At the bottom of a drone's spray tank, two hoses leave through one outlet, which is also opened to clean a strainer. The hoses must not twist when that happens.

- The outlet neck has a 42 mm bore. A flat gasket, 52 mm outside and 42 mm inside, lies on its rim.
- A ring nut with an M56 × 3 thread, 52.8 mm at its crests, presses this part against the gasket. The nut's floor is 5 mm thick with a 46 mm hole, and turns round the part.
- Two bought elbows screw in from below, side by side: G1/4 studs 7 mm long, bodies 21 mm wide, pointing to opposite sides.
- Liquid: crop chemicals, at the pressure of a full tank.
- One per drone, 150 a year.

The nut turns and this plate stands still, so it is a stepped disc that the nut can slip round. HDPE resists the chemicals, and turning it from bar costs less than any mould at 150 a year.

The flange is 52 mm wide: it covers the gasket, yet passes the nut's 52.8 mm thread crests. At 4 mm thick it spreads the nut's pressure over the gasket. Below it a 45.6 mm boss fills the nut's hole with 0.2 mm of play all round, and ends flush with the nut's underside.

Together that makes 9 mm, enough for the elbows' 7 mm studs. The two G1/4 ports lie 24 mm apart, so the 21 mm elbow bodies clear each other by 3 mm. Their outer edges reach 18.6 mm from the centre, inside the neck's 21 mm radius, so the bore feeds both fully. Outside each port 4.2 mm of boss remains.

CAD program (CadQuery, mm):

```python
"""Port plate."""

import cadquery as cq

BOTH = (-1, 1)
EDGE = 0.5  # lead-in chamfers
DRAIN_T = 5
DRAIN_BORE = 46
PORT_FLANGE, PORT_PLAY, DRAIN_PORT_X = (52, 4), 0.4, 12  # the flange's diameter and thickness; play in the nut's hole, on the diameter; each port's distance from the centre
G_QUARTER = (13.16, 1.337)  # G1/4 ports

PORT_T, PORT_BOSS_R = PORT_FLANGE[1] + DRAIN_T, (DRAIN_BORE - PORT_PLAY) / 2
PORT_SIDE = [(PORT_BOSS_R - EDGE, -PORT_T), (PORT_BOSS_R, EDGE - PORT_T), (PORT_BOSS_R, -PORT_FLANGE[1]), (PORT_FLANGE[0] / 2, -PORT_FLANGE[1])]


def make_port_plate():
    """Its sealing face is at z = 0."""
    return (
        cq.Workplane("XZ")
        .polyline([(0, -PORT_T), *PORT_SIDE, (PORT_FLANGE[0] / 2, 0), (0, 0)])
        .close()
        .revolve(360, (0, 0), (0, 1))
        .copyWorkplane(cq.Workplane("XY"))
        .pushPoints([(j * DRAIN_PORT_X, 0) for j in BOTH])
        .hole(G_QUARTER[0])
    )


result = make_port_plate()
```
